A plastic drive wheel has to be mounted on the steel output shaft of a tracked carrier. This part joins the two, and 200 a year are wanted. The shaft's shoulder is the datum; distances run outward.

- Shaft end: 17.98 mm across, 29.5 mm long, with a 6 mm wide key. The key stands 2.5 mm proud and is straight for 19 mm.
- An M6 end screw with a 28 mm washer must clamp the part against the shoulder.
- A bearing ring, 30 mm across, ends 1.2 mm behind the shoulder and must stay clear.
- Drive wheel: bore 36 mm, web from 8 to 21 mm, in a recess 100 mm across.
- Four M8 screws on a 60 mm circle come from outside and reach 10.4 mm past the web.
- Peak torque 60 N m, reversing; mud and damp.

The key settles the material. At 60 N m it presses with 60,000 / 9 = 6,700 N on 2.5 x 19 mm, which is 140 MPa. Plastic cannot take that; C45 can.

The hub is 30 mm long, 0.5 mm more than the shaft end, so the washer clamps the hub and not the shaft. Its back face is flat and stops at the shoulder, clear of the bearing.

An 80 mm flange, 8 mm thick, puts the web in place and fits inside the recess. It is tapped M8 right through, so the screws can run out behind it. A 35.9 mm pilot centres the wheel and leaves about 6 mm of steel outside the keyway.

Pilot, flange face and 18 mm bore are turned in one chucking, so the wheel runs true to the shaft. The keyway is then broached through and the threads are cut. Zinc plating finishes it.

The part in OpenSCAD (millimetres):

```openscad
// Sprocket hub.

$fn = 96;

LEAD_IN = 0.5;
HUB_D = 36;
HUB_L = 30;
HUB_FLANGE_D = 80;
HUB_FLANGE_T = 8;
HUB_PCD = 60;
HUB_SCREW = 8;
SHAFT_END_D = 18;
SHAFT_KEY = [6, 6, 3.5, 2.8];

pilot = HUB_D - 0.1;
bore_chamfer = 0.3;
rim_chamfer = 1;
eps = 0.01;

module bolt_circle(pcd, count = 4) {
    for (k = [0 : count - 1])
        rotate([0, 0, 45 + 360 * k / count])
            translate([pcd / 2, 0, 0])
                children();
}

// The half section of the hub, with its chamfers.
module half_section() {
    bore_r = SHAFT_END_D / 2;
    flange_r = HUB_FLANGE_D / 2;
    pilot_r = pilot / 2;

    polygon([
        [bore_r, bore_chamfer],
        [bore_r + bore_chamfer, 0],
        [flange_r - rim_chamfer, 0],
        [flange_r, rim_chamfer],
        [flange_r, HUB_FLANGE_T - LEAD_IN],
        [flange_r - LEAD_IN, HUB_FLANGE_T],
        [pilot_r, HUB_FLANGE_T],
        [pilot_r, HUB_L - rim_chamfer],
        [pilot_r - rim_chamfer, HUB_L],
        [bore_r + bore_chamfer, HUB_L],
        [bore_r, HUB_L - bore_chamfer]
    ]);
}

// The slot of a key in a hub, toward +x.
module keyway(bore, key) {
    translate([0, -key[0] / 2])
        square([bore / 2 + key[3], key[0]]);
}

difference() {
    rotate_extrude($fn = 192)
        half_section();

    translate([0, 0, -eps])
        linear_extrude(HUB_L + 2 * eps)
            keyway(SHAFT_END_D, SHAFT_KEY);

    bolt_circle(HUB_PCD)
        translate([0, 0, -eps])
            cylinder(d = HUB_SCREW, h = HUB_FLANGE_T + 2 * eps);
}
```
